This is the fixed foot of a six-axis arm. It ties the first axis's reducer to the pedestal and holds a cable drum round it. The datum is the turning axis on the pedestal's face, y to the rear.

- **Pedestal:** central hole 600; M24 threads on a 920 circle, 7.5° either side of each diagonal; 20 mm pins at 45° and 225°.
- **Reducer:** face at z 130, spigot 360, sixteen M16 on a 270 circle. Oil stands above it and needs a central drain.
- **Drum:** flat floor at z 20, cables at radius 222, leaving to the rear. On the floor lie a plastic liner, 436 to 580 across, with six M4 on a 560 circle, and two cable clamps with M8 at radius 252, 20° either side of the rear.
- **Connector box:** face at y 505, M8 at x ±94, z 52 and 114.
- **Travel stop:** seat at y 465, z 128, M16 at x ±24 and ±72.
- **Zeroing notch:** y 412, z 238.
- **Sheet band:** radius 398, M6 at z 73.
- **Earth screws:** M8 at radius 445, 29° and 151°, z 58; one more in the drum at x -90, y 335, z 26.

The largest tilting moment is 49 kNm. We need 300 a year.

One piece has to be a reducer seat, a drum and a cable duct. At 300 a year I sand cast it in ductile iron, face up, with one core for the plinth and one for the cable tunnel. Most machined faces carry 4 to 6 mm of stock.

The plinth is a closed ring with a wall of about 29 mm. Under the reducer its top is 28 mm thick, or 26 mm at the spot faces of the M16 screws, which enter from below.

The drum floor is unsupported out to the pedestal's hole. On the side that the moment lifts, the pedestal can't hold it down either, and it is free out to the drum's wall at radius 381. Taken as a ring plate clamped there, with a stiff plinth in the middle and k = 198 / 381 = 0.52, a floor 20 mm thick throughout would bend at the plinth's foot to 3 x 49 kNm x (1 - k²) / (π x k x (1 + k²) x 381 x 20²) = 340 MPa. Common ductile irons yield at 250 to 320 MPa, a 700 grade at about 420, and the load reverses as the arm turns.

A 20 mm fillet softens the corner, but such a floor would be too thin. So it has a step underneath, 580 mm across and 15 mm deep, which hangs in the pedestal's hole and makes the floor 35 mm thick round the plinth. That brings the stress to 340 x (20 / 35)² = 111 MPa, or some 130 MPa as the stiffer part draws more of the moment. Outside the step the floor stays 20 mm thick. With the step taken as stiff, k = 290 / 381 = 0.76, the same sum gives 107 MPa at its edge. A 5 mm fillet softens that corner, but the drum's drain hole beside it can about double the stress locally. This section still needs a strong grade and a load test.

A kerb 30 mm high, in five arcs, keeps the cables on their track. The tunnel is 188 mm wide and 80 mm high inside, and narrows to 130 by 72 mm at the connector box.

The model, in build123d:

```python
"""Base."""

import functools
import math
from collections import namedtuple
from build123d import *

def polar(radius, angle, centre=(0, 0)):
    return centre[0] + radius * math.cos(math.radians(angle)), centre[1] + radius * math.sin(math.radians(angle))


def ring(pitch_d, count, first=0, centre=(0, 0)):
    return [polar(pitch_d / 2, first + 360 * k / count, centre) for k in range(count)]


def grid(us, vs):
    return [(u, v) for u in us for v in vs]


MIDDLE = [(0, 0)]
STOCK, DRAFT = 4, math.tan(math.radians(2))  # on castings
PITCH = {3: 0.5, 4: 0.7, 5: 0.8, 6: 1, 8: 1.25, 10: 1.5, 12: 1.75, 16: 2, 20: 2.5, 24: 3}
CLEAR = {3: 3.4, 4: 4.5, 5: 5.5, 6: 6.6, 8: 9, 10: 11, 12: 13.5, 16: 17.5, 20: 22, 24: 26}
LEAD_IN = 0.8
NOTCH_D = 5
NOTCH_CORE = 2
GAUGE_STOCK = 3
EARTH_SEAT_D = 22
Reducer = namedtuple("Reducer", "out_d case_d flange_d length case_from flange bore case_m case_holes out_m out_tapped out_through ratio")
R1 = Reducer(360, 440, 520, 150, 18, (75, 110), 150, 16, ring(484, 16, 11.25), 16, ring(270, 16, 11.25), [], 42)
BASE_D, BASE_FLATS, BASE_RIM, BASE_SEAT, BASE_FLOOR = 1000, 860, 50, 46, 20
STEP_D, STEP_H, STEP_FILLET = 580, 15, 5  # stiffens the floor from below, and hangs in the pedestal's hole
BASE_BOLTS = ring(920, 4, 37.5) + ring(920, 4, 52.5)
BASE_PINS = ring(920, 2, 45)
BASE_PIN_D = 20
A1_FACE, PLINTH_UNDER, PLINTH_FILLET, FACE_RING_D, FACE_RING_H = 130, 104, 20, 170, 2.3
BAND_R = 398
BAND_SCREW_Z = 73
BAND_SCREWS = (-75, -25, 25, 75)  # angles from the middle of a half
BAND_MIDDLES = (-8, 188)
NECK_W, NECK_H, NECK_Y, TUNNEL_W, TUNNEL_Y, TUNNEL_Z = 216, 134, 505, 130, 340, (BASE_FLOOR + 4, 96)
DRUM_DRAIN, DRUM_DRAIN_D = (0, 295), 8  # outside the floor liner, over the hole in the pedestal
A1_GAUGE_R, A1_NOTCH_Z = 412, 238
DRAG_AT = (0, 465, 128)
DRAG_GUIDE = (448, 76.2, 104)
DRAG_SCREWS = grid((-72, -24, 24, 72), (0,))
BOX_SCREWS = grid((-94, 94), (52, 114))
REGISTER = 5
FLOOR_R = 222
SKIRT_R = 362
FLOOR_ANGLES = (110, 70)
LOOP_SCREW = (0, 30)
FLOOR_LINER_SCREWS = ring(560, 6, 30)
KERB_D, KERB_H, KERB_ARC, KERB_ANGLES = (488, 512), 30, 54, range(150, 391, 60)


def across(axis, level=0):
    if isinstance(axis, Plane):
        return axis.offset(level)
    return {"x": Plane.YZ.offset(level), "y": Plane.XZ.offset(-level), "z": Plane.XY.offset(level)}[axis]


def spot(axis, level, at=(0, 0)):
    return across(axis, level).from_local_coords(tuple(at))


def facing(axis, level, at=(0, 0), way=1, turn=0):
    """A place on the axis whose z points along it (way 1) or against it (way -1)."""
    return Location(Plane(spot(axis, level, at), across(axis).x_dir, (spot(axis, 1) - spot(axis, 0)) * way)) * Rot(0, 0, turn)


def shifted(points, by):
    return [(u + by[0], v + by[1]) for u, v in points]


def polygon(points, r=0):
    face = Face(Wire.make_polygon([(*p, 0) for p in points]))
    return face.fillet_2d(r, face.vertices()) if r else face


def oblong(u0, u1, v0, v1, r=0):
    return polygon([(u0, v0), (u1, v0), (u1, v1), (u0, v1)], r)


def centred(w, h, r=0, at=(0, 0)):
    return oblong(at[0] - w / 2, at[0] + w / 2, at[1] - h / 2, at[1] + h / 2, r)


def corners(u0, u1, v0, v1, r, crown=0):
    return [(u0 + r, v0 + r, r, crown), (u1 - r, v0 + r, r, crown), (u1 - r, v1 - r, r, crown), (u0 + r, v1 - r, r, crown)]


def outline(circles, inset=0, crown=0):
    """Arcs and tangents round the circles, drawn in by inset and by that share of each circle's crown."""
    circles = [(Vector(c[0], c[1]), c[2] - inset - crown * sum(c[3:])) for c in circles]
    normals = [math.degrees(math.atan2((q - p).Y, (q - p).X) - math.acos((r - s) / (q - p).length)) for (p, r), (q, s) in zip(circles, circles[1:] + circles[:1])]
    edges = []
    for k, (centre, r) in enumerate(circles):
        start, end, (after, s) = normals[k - 1], normals[k], circles[(k + 1) % len(circles)]
        sweep_angle = (end - start) % 360 - 360 * (r < 0)
        edges.append(Edge.make_three_point_arc(*(centre + polar(r, start + sweep_angle * f) for f in (0, 0.5, 1))))
        edges.append(Edge.make_line(centre + polar(r, end), after + polar(s, end)))
    return Face(Wire(edges))


def sector(r0, r1, angle):
    arcs = [Edge.make_three_point_arc(*(polar(r, way * a) for a in (-angle / 2, 0, angle / 2))) for r, way in ((r1, 1), (r0, -1))]
    return Face(Wire([arcs[0], Edge.make_line(arcs[0] @ 1, arcs[1] @ 0), arcs[1], Edge.make_line(arcs[1] @ 1, arcs[0] @ 0)]))


def prism(axis, sketch, a, b):
    return Solid.extrude(across(axis, a) * sketch, spot(axis, b) - spot(axis, a))


def spun(axis, profile, at=(0, 0)):
    """The solid that a profile of (diameter, level) or (diameter, level, fillet) sweeps round the axis."""
    face = polygon([(p[0] / 2, p[1]) for p in profile])
    for d, level, r in (p for p in profile if len(p) == 3):
        face = face.fillet_2d(r, [face.vertices().sort_by_distance((d / 2, level, 0))[0]])
    return facing(axis, 0, at) * Solid.revolve(Plane.XZ * face, 360, Axis.Z)


def cone(axis, d, root, tip, at=(0, 0), r=0):
    """A drafted boss or pocket of diameter d at its tip."""
    return spun(axis, [(0, root), (d + 2 * DRAFT * abs(tip - root), root), (d, tip, r) if r else (d, tip), (0, tip)], at)


def drafted(axis, circles, parting, *ends, draft=DRAFT):
    """A body that has the outline at the parting and narrows toward each end."""
    return Solid.make_loft([across(axis, v) * outline(circles, draft * abs(v - parting)).outer_wire() for v in sorted((parting, *ends))], ruled=True)


def pad(axis, sketch, a, b, mode=Mode.ADD):
    sketches = sketch if isinstance(sketch, list) else [sketch]
    extrude([across(axis, a) * s for s in sketches], abs(b - a), (spot(axis, b) - spot(axis, a)).normalized(), mode=mode)


def window(axis, sketch, a, b):
    pad(axis, sketch, a, b, Mode.SUBTRACT)


def sunk(axis, points, a, b, profile):
    """Holes of a profile (diameter, depth) that start at level a and run toward b."""
    tool = spun("z", [(0, profile[0][1]), *profile, (0, profile[-1][1])])
    add([facing(axis, a, at, math.copysign(1, b - a)) * tool for at in points], mode=Mode.SUBTRACT)


def pierced(axis, points, d, a, b):
    sunk(axis, points, a, b, [(d, 0), (d, abs(b - a))])


def drilled(axis, points, d, a, b, blind=False):
    """A blind one ends in the drill's point."""
    deep = abs(b - a)
    sunk(axis, points, a, b, [(d, 0), (d, deep)] + [(0.1, deep + 0.3 * d)] * blind)


def reamed(axis, points, d, a, b, blind=False):
    """H7; the drill's point under a blind one isn't drawn"""
    pierced(axis, points, d, a, b)


def tapped(axis, points, m, a, b, blind=True, pitch=None):
    """A blind one is drilled three pitches deeper."""
    deep, p = abs(b - a), pitch or PITCH[m]
    core = round(m - p + 0.01, 1)
    sunk(axis, points, a, b, [(m, 0), (m, deep)] + [(core, deep), (core, deep + 3 * p)] * blind)


def faced(axis, points, d, a, b):
    """A round cut with a flat floor at b: a machined face, spot face, counterbore or clearance bore."""
    pierced(axis, points, d, a, b)


def bored(axis, points, d, a, b, lead=LEAD_IN):
    """An H7 seat with a lead-in."""
    sunk(axis, points, a, b, [(d + 2 * lead, 0)] * bool(lead) + [(d, lead), (d, abs(b - a))])


def notched(axis, points, d, a, b):
    """The countersunk notch that a gauge cartridge's pin drops into."""
    sunk(axis, points, a, b, [(d, 0), (NOTCH_CORE, (d - NOTCH_CORE) / 2), (NOTCH_CORE, abs(b - a))])


def milled(axis, sketch, a, b):
    window(axis, sketch, a, b)


def stud_holes(places, m, deep, blind=False):
    """Tapped holes for clamps, glands, plugs or cartridges that stand on the planes."""
    for place in places:
        tapped(place, MIDDLE, m, 0, -deep, blind, min(PITCH.get(m, 1.5), 1.5))


def oil_ports(places, deep):
    """Filler and drain holes for taper plugs, which seal in the thread."""
    stud_holes(places, 16, deep if deep < 30 else 12, deep >= 30)
    for place in places * (deep >= 30):
        drilled(place, MIDDLE, 12, -16, -deep, blind=True)


def earth_bosses(places, high):
    return [cone(place, EARTH_SEAT_D, -high, GAUGE_STOCK) for place in places]


def earth_seats(places, stock=GAUGE_STOCK):
    for place in places:
        faced(place, MIDDLE, EARTH_SEAT_D + 8, stock, 0)
        tapped(place, MIDDLE, 8, 0, -13)


def radial(angle, radius, z):
    return Plane((*polar(radius, angle), z), (*polar(1, angle + 90), 0), (*polar(1, angle), 0))


FLOOR_CLAMPS = [Plane(facing("z", BASE_FLOOR, polar(FLOOR_R, angle), 1, angle - 90)) for angle in FLOOR_ANGLES]
A1_DRAIN = Plane(facing("z", PLINTH_UNDER - 2, way=-1))
BASE_EARTHS = [Plane(facing("z", BASE_RIM + 8, polar(445, angle), turn=angle)) for angle in (151, 29)] + [Plane(facing("z", BASE_FLOOR + 6, (-90, 335), turn=-55))]


@functools.cache
def base_skin():
    with BuildPart() as skin:
        add(spun("z", [(0, -STOCK), (BASE_D, -STOCK), (BASE_D - 6, BASE_RIM - 2, 14), (2 * BAND_R, BASE_RIM + 4), (2 * BAND_R - 1.2, 86), (768, 86, 4), (762, BASE_FLOOR, 10),
                       (396, BASE_FLOOR, PLINTH_FILLET), (386, A1_FACE + REGISTER + STOCK), (0, A1_FACE + REGISTER + STOCK)]))  # rim, lip for the band, floor and plinth
        half = BASE_FLATS / 2
        pad("y", polygon([(-half, -STOCK), (half, -STOCK), (half - 2, 46), (half - 60, 160), (60 - half, 160), (2 - half, 46)]), -BASE_D, BASE_D, Mode.INTERSECT)
        add(cone("z", STEP_D + 2 * STOCK, 0, -STEP_H))  # step under the floor
        add(drafted("z", corners(-NECK_W / 2 - 3, NECK_W / 2 + 3, 372, NECK_Y + 5.5, 10), -STOCK, NECK_H, draft=0.02))  # neck for the connector box
        add(drafted("z", corners(-100, 100, A1_GAUGE_R - 12, A1_GAUGE_R + 10, 8), NECK_H - 4, A1_NOTCH_Z + STOCK, draft=0.02))  # wall in the band's gap
        add(earth_bosses(BASE_EARTHS, 12))
        (inner, outer), top = KERB_D, BASE_FLOOR + KERB_H  # kerb of the cable loops
        kerb = spun("z", [(inner - 6, 0), (inner - 6, BASE_FLOOR), (inner, BASE_FLOOR, 2.5), (inner + 2, top, 4), (outer - 2, top, 4), (outer, BASE_FLOOR, 2.5), (outer + 6, BASE_FLOOR), (outer + 6, 0)])
        add([kerb & prism("z", Rot(0, 0, angle) * sector(FLOOR_R, SKIRT_R, KERB_ARC), 0, top + 1) for angle in KERB_ANGLES])
    return skin.part


@functools.cache
def base_room():
    with BuildPart() as room:
        add(cone("z", 332, -STEP_H, PLINTH_UNDER - 2, r=8))
        pad("y", oblong(-TUNNEL_W / 2, TUNNEL_W / 2, *TUNNEL_Z, 14), TUNNEL_Y, NECK_Y + 60)  # cable tunnel
        pad("y", oblong(-NECK_W / 2 + 14, NECK_W / 2 - 14, 40, DRAG_AT[2] - 24, 12), TUNNEL_Y, NECK_Y - 26)
    return room.part


top = A1_FACE + REGISTER
with BuildPart() as base:
    add(base_skin())
    add(base_room(), mode=Mode.SUBTRACT)
    add(spun("z", [(STEP_D, -STEP_H), (BASE_D + 80, -STEP_H), (BASE_D + 80, 0), (STEP_D, 0, STEP_FILLET)]), mode=Mode.SUBTRACT)  # seat on the pedestal, turned round the step
    faced("z", R1.out_tapped, 30, PLINTH_UNDER - 3, PLINTH_UNDER)
    faced("z", MIDDLE, 420, top + STOCK, top)
    bored("z", MIDDLE, R1.out_d, top, A1_FACE)
    faced("z", MIDDLE, FACE_RING_D, A1_FACE, A1_FACE - FACE_RING_H)  # O-ring
    oil_ports([A1_DRAIN], 26)
    drilled("z", R1.out_tapped, CLEAR[R1.out_m], A1_FACE, PLINTH_UNDER)
    faced("z", BASE_BOLTS, 50, BASE_RIM + 8, BASE_SEAT)
    faced("z", BASE_BOLTS, CLEAR[24], BASE_SEAT, 0)
    reamed("z", BASE_PINS, BASE_PIN_D, BASE_RIM + 6, 0)
    for z in (0, NECK_H):  # face for the connector box
        milled("z", oblong(-NECK_W / 2 - 25, NECK_W / 2 + 25, NECK_Y, NECK_Y + 26, 12), z, NECK_H / 2 + (z < 1))
    tapped("y", BOX_SCREWS, 8, NECK_Y, NECK_Y - 16)
    milled("z", centred(NECK_W + 50, DRAG_GUIDE[1] + 8, 12, DRAG_AT), NECK_H, DRAG_AT[2])
    tapped("z", shifted(DRAG_SCREWS, DRAG_AT), 16, DRAG_AT[2], DRAG_AT[2] - 24, blind=False)
    milled("z", centred(NECK_W + 30, 46, 12, (0, A1_GAUGE_R)), A1_NOTCH_Z + STOCK, A1_NOTCH_Z)
    notched("z", [(0, A1_GAUGE_R)], NOTCH_D, A1_NOTCH_Z, A1_NOTCH_Z - 4)
    for seat in FLOOR_CLAMPS:
        tapped(seat, [LOOP_SCREW], 8, 0, -13)
    tapped("z", FLOOR_LINER_SCREWS, 4, BASE_FLOOR, BASE_FLOOR - 11)
    drilled("z", [DRUM_DRAIN], DRUM_DRAIN_D, BASE_FLOOR, -STEP_FILLET)
    earth_seats(BASE_EARTHS)
    for angle in (middle + a for middle in BAND_MIDDLES for a in BAND_SCREWS):
        tapped(radial(angle, BAND_R, BAND_SCREW_Z), MIDDLE, 6, 1, -16, blind=False)

result = base.part
```
